This part joins a robot's elbow housing to its wrist drive. Every kilogram loads the joints behind it. 400 a year.

Datum: the rear joint face, z forward along the axis.
- Elbow housing at z = 0: pilot bore 244 H7, 5 mm deep; 24 M10 threads on a 294 circle. Fitters undo this joint from outside.
- Reducer at z = 500: flange 282, pilot 220 reaching 50 mm in, 20 M10 screws on a 258 circle.
- Drive tubes, 60 mm across, turn along the axis.
- The reducer runs in oil, which must not pass behind z = 419. There a seal carrier fits from the rear: spigot 170, flange 208, six M5 screws on a 196 circle.
- A gauge bracket on one side: flat seat 169 mm from the axis, M8 screws at z = 450 and 480.
- Load at the rear face: 10 kNm bending at rest, 6.75 kNm twist.

It is a stiff, light tube with a flange, a partition and an oil room. Cast aluminium A356 makes all of that in one piece at about 38% of iron's weight. Sand casting with one core suits 400 a year; a welded tube would need its partition fitted inside.

The tube is 262 mm across in front of the rear flange, with a 13 mm wall at its thinnest, where about 9.4 kNm / 603 cm³ = 16 MPa. The wall thickens forward, toward the reducer's seat.

The rear flange is 316 mm across and 20 mm thick, with its screw seats cut from the front, so the screws are reached from outside. Each takes about 4 × 10 × 10⁶ / (24 × 294) = 5.7 kN.

A 14 mm web, bored 170, takes the seal carrier and closes the oil room. Its six M5 threads run right through into the oil, so the carrier's screws must go in with thread locker that seals. Two plugs in the side fill and drain it.

Two ribs in front of the flange lie in the mould's parting plane, where they draw freely, and stiffen the tube sideways. They hardly brace the flange: the cut for the screw seats, 12 mm wide, parts them from it beyond 276 mm across. Both ends keep 4 mm of stock for machining.

The model, in build123d:

```python
"""Arm extension."""

import math
from collections import namedtuple
from functools import cache
from build123d import *

SHOULDER_X, SHOULDER_Z = 500, 1045
LINK_LENGTH = 1300
FOREARM_LENGTH = 1525
HAND_LENGTH = 290
STOCK = 4  # machining stock on castings
LEAD_IN = 0.5
PILOT = 4  # height of a centring pilot
BACK_CUT = 12  # width of the cut behind a flange
SEAM = 1.5  # depth of the V groove round the outside
SEAL_LEAD, SEAL_LEAD_ANGLE = 1.2, 20  # lead-in of a bore that an O-ring enters, ISO 3601-2
SEAL_LEAD_LENGTH = SEAL_LEAD / math.tan(math.radians(SEAL_LEAD_ANGLE))
PITCH = {3: 0.5, 4: 0.7, 5: 0.8, 6: 1, 8: 1.25, 10: 1.5, 12: 1.75, 16: 2, 20: 2.5}
FINE = 1.5  # pitch of plugs, glands and fittings
CLEAR = {3: 3.4, 4: 4.5, 5: 5.5, 6: 6.6, 8: 9, 10: 11, 12: 13.5, 16: 17.5, 20: 22}
Bolts = namedtuple("Bolts", "size count circle")
Reducer = namedtuple("Reducer", "flange case carrier bore length discs front seat case_bolts carrier_bolts ratio")
ROLL_REDUCER = Reducer(282, 220, 184, 50, 135, 75, 17, 85, Bolts(10, 20, 258), Bolts(12, 9, 144), 121)
BEND_REDUCER = Reducer(250, 204, 170, 36, 92, 55, 14, 34, Bolts(8, 16, 232), Bolts(10, 16, 140), 92)
TRAIL_RIM = 576
ZERO = {"A1": 0, "A2": -90, "A3": 90, "A4": 0, "A5": 0, "A6": 0}
ZERO_REACH = 60
ZERO_LUG_AT = 70
ZERO_BRACKET_SCREWS, ZERO_PAD = [(-141, 0), (-111, 0)], (58, 30, 8, -126)
ARM_FRONT = 540
RING_RADIUS, RING_THICK, RING_BOLTS, RING_SPIGOT = 158, 20, Bolts(10, 24, 294), 244
EXTENSION_LENGTH = 500
EXTENSION_SEAM = 467
EXTENSION_PROFILE = [(0, -PILOT - STOCK), (RING_RADIUS, -PILOT - STOCK), (RING_RADIUS, RING_THICK + 1, 3), (131, RING_THICK + 3, 5), (136, 360), (140, 380), (140, 402), (144, 410),
                     (144, EXTENSION_SEAM - SEAM), (144 - SEAM, EXTENSION_SEAM), (144, EXTENSION_SEAM + SEAM), (144, EXTENSION_LENGTH + STOCK), (0, EXTENSION_LENGTH + STOCK)]
WEB_FACE, WEB_THICK, WEB_BORE = 433, 14, 170  # closes the oil room of A4
WEB_FLANGE = 208
WEB_BOLTS = Bolts(5, 6, 196)
EXTENSION_ROOM = [(0, -90), (108, -90), (108, 25), (118, 50), (122, 380), (116, WEB_FACE - WEB_THICK - 5), (WEB_BORE / 2 - STOCK, WEB_FACE - WEB_THICK - 3), (WEB_BORE / 2 - STOCK, WEB_FACE),
                  (106, WEB_FACE), (106, 590), (0, 590)]
EXTENSION_RIB = [(120, 15), (152, 15), (133, 300), (120, 300)]
ROLL_FACE = -400
BEND_FACE = 146
CHEEK_FACE = BEND_FACE - PILOT
BEND_SEAT = BEND_FACE - BEND_REDUCER.seat
HAND_FACE = 236  # A6 carrier
PILOT_PLAY = 0.25
FLANGE_NECK = 220
BRACKET_THICK = 10


def on_x(x, way=1, y=0, z=0):
    return Plane((x, y, z), (0, 1, 0), (way, 0, 0))


def on_y(y, way=1, x=0, z=0):
    return Plane((x, y, z), (1, 0, 0), (0, way, 0))


def on_z(z, way=1, x=0, y=0):
    return Plane((x, y, z), (1, 0, 0), (0, 0, way))


def polar(radius, degrees):
    return radius * math.cos(math.radians(degrees)), radius * math.sin(math.radians(degrees))


def circle_of(bolts):
    """A bolt circle whose first and last holes straddle +x."""
    return [polar(bolts.circle / 2, (k + 0.5) * 360 / bolts.count) for k in range(bolts.count)]


def grid(long, wide, u=0, v=0):
    return [(u + a * long / 2, v + b * wide / 2) for a, b in ((-1, -1), (1, -1), (1, 1), (-1, 1))]


def oblong(long, wide, radius=0, u=0, v=0):
    return [(*corner, radius) for corner in grid(long, wide, u, v)]


def strokes(corners):
    """The lines (start, end) and arcs (start, middle, end) of a closed outline."""
    bends = []
    for before, here, after in zip(corners[-1:] + corners[:-1], corners, corners[1:] + corners[:1]):
        spot, radius = Vector(*here[:2]), here[2] if len(here) > 2 else 0
        back, on = (Vector(*before[:2]) - spot).normalized(), (Vector(*after[:2]) - spot).normalized()
        if radius:
            half = math.acos(back.dot(on)) / 2
            leg = radius / math.tan(half)
            bends.append((spot + back * leg, spot + (back + on).normalized() * (radius / math.sin(half) - radius), spot + on * leg))
        else:
            bends.append((spot,))
    out = []
    for bend, following in zip(bends, bends[1:] + bends[:1]):
        out += [bend] * (len(bend) == 3) + [(bend[-1], following[0])] * ((bend[-1] - following[0]).length > 1e-6)
    return out


def outline(corners, at=Plane.XY):
    edges = [(Edge.make_line if len(stroke) == 2 else Edge.make_three_point_arc)(*map(at.from_local_coords, stroke)) for stroke in strokes(corners)]
    return Face(Wire(edges))


def inset(corners, gap):
    """The outline drawn in by gap all round."""
    spots = [Vector(*c[:2]) for c in corners]
    sense = math.copysign(1, sum(a.cross(b).Z for a, b in zip(spots, spots[1:] + spots[:1])))
    out = []
    for before, here, after, corner in zip(spots[-1:] + spots[:-1], spots, spots[1:] + spots[:1], corners):
        a, b = (Vector(0, 0, sense).cross(way.normalized()) for way in (here - before, after - here))
        spot = here + (a + b) * (gap / (1 + a.dot(b)))
        radius = corner[2] if len(corner) > 2 else 0
        out.append((spot.X, spot.Y, radius and max(radius - math.copysign(1, sense * a.cross(b).Z) * gap, radius / 5)))
    return out


def turned(profile, at=Plane.XY, mode=Mode.ADD):
    """Revolves a profile (radius, height) about the normal of at."""
    revolve(outline(profile, Plane(at.origin, at.x_dir, -at.y_dir)), Axis(at.origin, at.z_dir), mode=mode)


def ring(outside, inside, low, high, at=Plane.XY, mode=Mode.ADD):
    turned([(inside / 2, low), (outside / 2, low), (outside / 2, high), (inside / 2, high)], at, mode)


def prism(corners, low, high, at=Plane.XY, mode=Mode.ADD):
    extrude(outline(corners, at.offset(low)), high - low, dir=at.z_dir, mode=mode)


def crowned(corners, levels, at=Plane.XY, mode=Mode.ADD, ruled=False):
    """Lofts an outline through levels (height, inset)."""
    loft([outline(inset(corners, gap), at.offset(height)) for height, gap in levels], ruled=ruled, mode=mode)


Feature = namedtuple("Feature", "kind name at spots size depth rough")
CENTRE = [(0, 0)]


def faced(name, at, across, hole=0, stock=STOCK):
    """A round face, skimmed down to its plane."""
    return Feature("face", name, at, CENTRE, across, stock, hole)


def bored(name, at, across, depth, rough=0, spots=CENTRE):
    """A seat with a flat floor and a lead-in; rough is the hole that is there before."""
    return Feature("bore", name, at, spots, across, depth, rough)


def led_in(name, at, across):
    """The long lead-in that presses an O-ring into its groove."""
    return Feature("lead", f"{name}, lead-in for the O-ring", at, CENTRE, across, SEAL_LEAD_LENGTH, 0)


def spigot(name, at, across, depth, rough):
    """A round boss with a lead-in, cut free from the diameter rough."""
    return Feature("spigot", name, at, CENTRE, across, depth, rough)


def back_faced(name, at, across, thick, rough):
    """The far side of a flange or web, cut from its edge at the diameter rough to the diameter across."""
    return Feature("back", name, at, CENTRE, across, thick, rough)


def pocket(name, at, long, wide, radius, depth, spots=CENTRE):
    return Feature("pocket", name, at, spots, (long, wide, radius), depth, 0)


def drilled(name, at, spots, across, depth, point=140):
    return Feature("drill", name, at, spots, across, depth, point)


def tapped(name, at, spots, size, depth, pitch=None):
    return Feature("tap", name, at, spots, size, depth, size - (pitch or PITCH[size]))


def pilot_depth(kind, size, depth, rough):
    """How deep the drill goes ahead of a tap or reamer."""
    return depth + (3 * (size - rough) if kind == "tap" else 2)


def drill_point(across, angle=140):
    return across / 2 / math.tan(math.radians(angle / 2))


@cache
def cutter(kind, size, depth, rough):
    """What a feature takes away at one spot."""
    with BuildPart() as room:
        if kind == "pad":
            prism(oblong(*size), 0, depth + 2)
        elif kind in ("pocket", "gap"):
            prism(oblong(*size), -depth, 1)
        elif kind == "groove":
            for more, mode in ((rough, Mode.ADD), (-rough, Mode.SUBTRACT)):
                prism(oblong(size[0] + more, size[1] + more, size[2] + more / 2), -depth, 1, mode=mode)
        elif kind == "arc":
            radius, span = size
            with BuildSketch() as slot:
                SlotArc(Edge.make_three_point_arc(*(polar(radius, side * span / 2) for side in (-1, 0, 1))), rough)
            extrude(slot.sketch, depth, dir=(0, 0, -1))
        elif kind in ("face", "sink"):
            ring(size, 0, 0, depth + 2 * (kind == "face"))
        elif kind == "bore":
            turned([(0, -depth), (size / 2, -depth), (size / 2, -LEAD_IN), (size / 2 + LEAD_IN, 0), (0, 0)])
        elif kind == "spigot":
            turned([(size / 2, -depth), (rough / 2 + 1, -depth), (rough / 2 + 1, 0), (size / 2 - LEAD_IN, 0), (size / 2, -LEAD_IN)])
        elif kind == "lead":
            turned([(0, -depth), (size / 2, -depth), (size / 2 + SEAL_LEAD, 0), (0, 0)])
        elif kind == "back":
            ring(*(rough + 2, size) if rough > size else (size, 0), -depth - BACK_CUT, -depth)
        elif kind == "notch":
            prism([(0, -depth), (depth + 2, 2), (-depth - 2, 2)], -size / 2, size / 2, on_x(0))
            for end in (-size / 2, size / 2):
                revolve(outline([(0, -depth), (0, 2), (math.copysign(depth + 2, -end), 2)], on_x(end)), Axis((end, 0, 0), (0, 0, 1)), 180)
        elif kind == "drill":
            turned([(0, -depth - drill_point(size, rough)), (size / 2, -depth), (size / 2, 1), (0, 1)])
        else:
            core, deep = rough, pilot_depth(kind, size, depth, rough)
            turned([(0, -deep - drill_point(core)), (core / 2, -deep), (core / 2, -depth), (size / 2, -depth), (size / 2, 1), (0, 1)])
    return room.part.solid()


def machine(features):
    """Cuts the features into the piece that is being built."""
    rooms = [cutter(f.kind, f.size, f.depth, f.rough).moved(f.at.location * Pos(*spot)) for f in features for spot in f.spots]
    add(rooms, mode=Mode.SUBTRACT)


def outward(point, way):
    return Plane(origin=point, z_dir=way)


def beside(centre, radius, degrees):
    """A seat at radius from a crosswise axis, looking to +y; its x points away from the axis."""
    out_x, out_z = polar(1, degrees)
    return Plane(Vector(centre) + Vector(out_x, 0, out_z) * radius, (out_x, 0, out_z), (0, 1, 0))


NOTCHES = {"A1": Plane(Rot(0, 0, ZERO_LUG_AT) * Pos(312, 0, TRAIL_RIM)), "A2": beside((0, -ZERO_REACH, 0), 292, 54), "A3": beside((LINK_LENGTH, -150, 0), 266, 170),
           "A4": on_y(119, 1, ROLL_FACE + 6), "A5": beside((0, BEND_SEAT, 0), 138, 180), "A6": Plane(Pos(FLANGE_NECK / 2, 0, HAND_FACE - HAND_LENGTH - PILOT) * Rot(0, 145, 0))}
NOTCHED_LINKS = {"A1": Rot(0, 0, -ZERO["A1"]), "A2": Pos(SHOULDER_X, 0, SHOULDER_Z) * Rot(0, ZERO["A2"], 0), "A3": Rot(0, -ZERO["A3"], 0) * Pos(-LINK_LENGTH, 0, 0),
                 "A4": on_x(ARM_FRONT - FOREARM_LENGTH).location.inverse() * Rot(ZERO["A4"], 0, 0), "A5": on_y(CHEEK_FACE).location.inverse() * Rot(0, ZERO["A5"], 0),
                 "A6": Rot(ZERO["A6"], 0, 0) * on_x(HAND_LENGTH).location}  # the robot's joints at zero, each seen from the casting that carries its gauge; this part uses A4
ZEROING = {axis: Plane(NOTCHED_LINKS[axis] * notch.offset(ZERO_REACH).location) for axis, notch in NOTCHES.items()}
ZERO_BRACKET_SEAT = ZEROING["A4"].offset(-BRACKET_THICK)


@cache
def extension_skin():
    with BuildPart() as skin:
        turned(EXTENSION_PROFILE)
        for turn in (0, 180):
            crowned(EXTENSION_RIB, [(-6, 2), (0, 0), (6, 2)], Plane(Rot(0, 0, turn) * on_y(0, -1).location), ruled=True)
        crowned(oblong(*ZERO_PAD), [(-34, -3), (STOCK, 0)], ZERO_BRACKET_SEAT, ruled=True)
    return skin.part


def cast(skin, cores, features):
    add(skin)
    for core in cores:
        add(core, mode=Mode.SUBTRACT)
    machine(features)


def case_seat(axis, at, reducer, pilot, thread):
    return [bored(f"{axis} reducer pilot H7", at, reducer.case, pilot, reducer.case - 2 * STOCK), led_in(f"{axis} reducer pilot", at, reducer.case),
            tapped(f"{axis} reducer case screws", at, circle_of(reducer.case_bolts), reducer.case_bolts.size, thread)]


def oil_port(at, reach, step=0):
    """For a DIN 906 M18x1.5 plug. A long way keeps the size of the thread's core as far as step."""
    wide = [drilled("oil way", at, CENTRE, 18 - FINE, step, 118)] if step else []
    return [*wide, drilled("oil way", at.offset(-step), CENTRE, 12, reach - step), tapped("oil plug", at, CENTRE, 18, 14, FINE)]


@cache
def extension_cores():
    with BuildPart() as room:
        turned(EXTENSION_ROOM)
    return (room.part,)


EXTENSION_OIL = [outward((x, y, WEB_FACE + 9), (x, y, 0)) for x, y in (polar(144, 36), polar(144, -36))]
EXTENSION_FEATURES = [
    faced("rear end", on_z(-PILOT, -1), 330, 210),
    spigot("pilot and flange face", on_z(-PILOT, -1), RING_SPIGOT - PILOT_PLAY, PILOT, 2 * RING_RADIUS),
    drilled("ring screws", on_z(0, -1), circle_of(RING_BOLTS), CLEAR[RING_BOLTS.size], RING_THICK + 3),
    back_faced("screw seat", on_z(0, -1), RING_BOLTS.circle - 18, RING_THICK, 2 * RING_RADIUS),
    faced("A4 reducer face", on_z(EXTENSION_LENGTH), 300, 210),
    *case_seat("A4", on_z(EXTENSION_LENGTH), ROLL_REDUCER, ROLL_REDUCER.length - ROLL_REDUCER.seat + 4, 25),
    bored("seal carrier seat", on_z(WEB_FACE), WEB_BORE, WEB_THICK + 2, WEB_BORE - 2 * STOCK),
    back_faced("seal carrier face", on_z(WEB_FACE), WEB_FLANGE + 4, WEB_THICK, WEB_BORE),
    tapped("seal carrier screws", on_z(WEB_FACE), circle_of(WEB_BOLTS), WEB_BOLTS.size, WEB_THICK + 2),
    pocket("zeroing bracket seat", ZERO_BRACKET_SEAT.offset(STOCK + 1), 70, 42, 11, STOCK + 1, [(ZERO_PAD[3], 0)]),
    tapped("zeroing bracket screws", ZERO_BRACKET_SEAT, ZERO_BRACKET_SCREWS, 8, 18),
    *[feature for port in EXTENSION_OIL for feature in oil_port(port, 42)],
]

with BuildPart() as piece:
    cast(extension_skin(), extension_cores(), EXTENSION_FEATURES)

result = piece.part
```
